Carries the rear end of a payload rail on a drone's right side. Datum: craft's midplane, nose toward -y, z from the rail's axis; mm.

- **Body:** M2.5 insert facing down at (-26, -3.5), its face at z 4.
- **Rail:** tube Ø6, arriving from the front and ending at (-64.4, -39.9, 0). It splays 18.5° outward toward the rear. An M2.5 bolt crosses it level, 3.5 from its end.
- **Cross bar:** Ø5, along x, ending at (-65, -37.5, -6.7), with an M2.5 thread in its end.
- **Load:** a 100 g payload on the bar, 47 from the midplane. In a full climb this strut's share is 1.5 N.
- The floor lies at z -19.
- Outdoors, knocked by grass and hands. 5,000 a year.

Three parts meet here at three heights and angles. A casting joins them in one piece, and at this volume a die for A380 pays. Paint protects it outdoors.

From an Ø7 eyelet under the body an arm about 5 mm wide and 4.6 mm deep runs in an arc to a round Ø8.9 knuckle on the tube. Taken alone, without help from the rail, it bends with 1.5 N x 52 mm = 78 N mm. Over some 14 mm³ that is about 6 MPa, so knocks have plenty in reserve.

The knuckle is bored Ø6.1, 7 mm deep, and cross-drilled Ø2.7 for the bolt. A lug below it takes the bar's end in a Ø5.1 seat, and a screw from outside pulls the bar home.

The arm and the eyelet have 3° of draft so that the casting leaves the die. The die parts at the level of the rail's axis. If the knuckle's front face and its two flats for the bolt stood upright, they would drag, and if the lug's ends kept their lower slope above that level, they would be undercut by 1°. So all these faces lean inward by 1°, both up and down from there. At the flats' rims that takes 2.5 x tan 1° = 0.04 mm, and the bolt's head and nut still seat. The flats lie 9 apart and stand 0.05 proud of the knuckle's round, so that it doesn't break through their slopes. The bores are drilled afterwards, since tube and bar need a close fit at odd angles.

The part in CadQuery (millimetres):

```python
"""Right strut."""

import math
import cadquery as cq

DRAFT = 1
CAST_DRAFT = 3
BOSS_D = 5
RAIL_FRONT, RAIL_Z, RAIL_SPLAY, RAIL_L, RAIL_D, RAIL_BOLT = (35.4, -126.7), 14, 18.5, 91.5, 6, 3.5
CROSS_D, CROSS_Y, CROSS_Z, CROSS_HALF = 5, -37.5, 7.3, 65
STRUT_BOLT, STRUT_BOW, STRUT_W, STRUT_T, STRUT_TOP = (26, -3.5), (47, -14.5), 5, 5, 4  # the bow is a point of the strut's arc
KNUCKLE_HALF, LUG_W, LUG_XS, EYELET_D = 4.5, 7.8, (60.5, 68.5), 7
UP, DOWN, LEFT, FORE, AFT = (0, 0, 1), (0, 0, -1), (1, 0, 0), (0, -1, 0), (0, 1, 0)


def lean(depth, angle=DRAFT):
    return depth * math.tan(math.radians(angle))


def rod(point, way, d, length):
    return cq.Workplane(cq.Plane(point, normal=way)).circle(d / 2).extrude(length)


def block(profile):
    """A long bar along y with this profile in x and z."""
    return cq.Workplane("XZ", origin=(0, 60, 0)).polyline(profile).close().extrude(120)


def cast_ends(x0, x1, h=20):
    """The room between two end faces that lean inward, both up and down from the parting line."""
    return block([
        (x0, 0), (x0 + lean(h), -h), (x1 - lean(h), -h),
        (x1, 0), (x1 - lean(h), h), (x0 + lean(h), h),
    ])


KNUCKLE = cq.Location(RAIL_FRONT + (0,), (0, 0, 1), -RAIL_SPLAY) * cq.Location((0, RAIL_L, 0))


def strut_casting():
    """Bows out from the body to a round knuckle on the left rail's rear end, with a lug under it for the cross bar; z from the rail's axis."""
    low, half, drop = STRUT_TOP - STRUT_T, STRUT_W / 2, RAIL_Z - CROSS_Z

    bow_end = (KNUCKLE * cq.Location((0, 1.5, 0))).toTuple()[0][:2]
    bow = cq.Workplane().moveTo(*STRUT_BOLT).threePointArc(STRUT_BOW, bow_end)
    tangent = bow.val().tangentAt(0)
    side = [(half - lean(-low, CAST_DRAFT), low), (half, 0), (half - lean(STRUT_TOP, CAST_DRAFT), STRUT_TOP - 0.4)]
    section = (
        cq.Sketch()
        .polygon([*side, *[(-x, z) for x, z in reversed(side)], side[0]])
        .vertices(">Y").fillet(1.8)
        .reset()
        .vertices("<Y").fillet(0.7)
        .reset()
    )
    arm = (
        cq.Workplane(cq.Plane((*STRUT_BOLT, 0), cq.Vector(*UP).cross(tangent), tangent))
        .placeSketch(section)
        .sweep(bow)
    )

    eyelet = (
        cq.Workplane("XZ", origin=(*STRUT_BOLT, 0))
        .polyline([
            (0, low),
            (EYELET_D / 2 - lean(-low, CAST_DRAFT), low),
            (EYELET_D / 2, 0),
            (EYELET_D / 2 - lean(STRUT_TOP, CAST_DRAFT), STRUT_TOP),
            (0, STRUT_TOP),
        ])
        .close()
        .revolve(360, (0, 0, 0), (0, 1, 0))
    )

    # Front and flats start 1 too long and are trimmed with draft; the flats stand just proud of the round
    knuckle = (
        rod((0, -2 * RAIL_BOLT - 1, 0), AFT, 2 * KNUCKLE_HALF - 0.1, 2 * RAIL_BOLT + KNUCKLE_HALF + 2)
        .faces(">Y").edges().fillet(KNUCKLE_HALF - 0.5)
        .faces("<Y").edges().chamfer(1.8)  # 0.8 is left after the trim
        .union(rod((-KNUCKLE_HALF - 1, -RAIL_BOLT, 0), LEFT, BOSS_D, 2 * KNUCKLE_HALF + 2))
        .intersect(cast_ends(-KNUCKLE_HALF, KNUCKLE_HALF))
        .intersect(cast_ends(-2 * RAIL_BOLT, 30).rotate((0, 0, 0), (0, 0, 1), 90))
    )

    outline = (
        cq.Sketch()
        .circle(LUG_W / 2 + 0.1)
        .push([(0, -drop)])
        .circle(LUG_W / 2 - 0.1)
        .reset()
        .polygon([
            (-LUG_W / 2 - 0.1, 0),
            (0.1 - LUG_W / 2, -drop),
            (LUG_W / 2 - 0.1, -drop),
            (LUG_W / 2 + 0.1, 0),
            (-LUG_W / 2 - 0.1, 0),
        ])
        .clean()
    )
    x0, x1, h = LUG_XS[0] - 0.1, LUG_XS[1] + 0.1, 20  # 0.1 too long, for the trim after rounding
    lug = (
        cq.Workplane("YZ", origin=(LUG_XS[0] - 1, CROSS_Y, 0))
        .placeSketch(outline)
        .extrude(LUG_XS[1] - LUG_XS[0] + 2)
        .intersect(block([
            (x0 + lean(h), -drop - h), (x1 - lean(h), -drop - h),
            (x1 + lean(h), -drop + h), (x0 - lean(h), -drop + h),
        ]))
        .faces("<X or >X").edges().fillet(1)
        .intersect(cast_ends(LUG_XS[0] - lean(drop), LUG_XS[1] + lean(drop)))
    )

    return arm.union(eyelet).union(knuckle.val().moved(KNUCKLE)).union(lug)


def make_left_strut():
    end = (CROSS_HALF, CROSS_Y, CROSS_Z - RAIL_Z)
    rail_bore = rod((0, 0, 0), FORE, RAIL_D + 0.1, 10)
    rail_bolt = rod((-KNUCKLE_HALF - 1, -RAIL_BOLT, 0), LEFT, 2.7, 2 * KNUCKLE_HALF + 2)
    cross_r = (CROSS_D + 0.1) / 2
    cross_bore = (
        cq.Workplane("XY", origin=end)
        .polyline([(-6, 0), (-6, cross_r), (0, cross_r), (1.5, 0)])  # the drill's point
        .close()
        .revolve(360, (0, 0, 0), (1, 0, 0))
    )
    return (
        strut_casting()
        .cut(rail_bore.val().moved(KNUCKLE))
        .cut(rail_bolt.val().moved(KNUCKLE))
        .cut(cross_bore)
        .cut(rod(end, LEFT, 2.7, 6))
        .cut(rod((*STRUT_BOLT, STRUT_TOP), DOWN, 2.7, STRUT_T))
    )


result = make_left_strut().mirror("YZ")
```
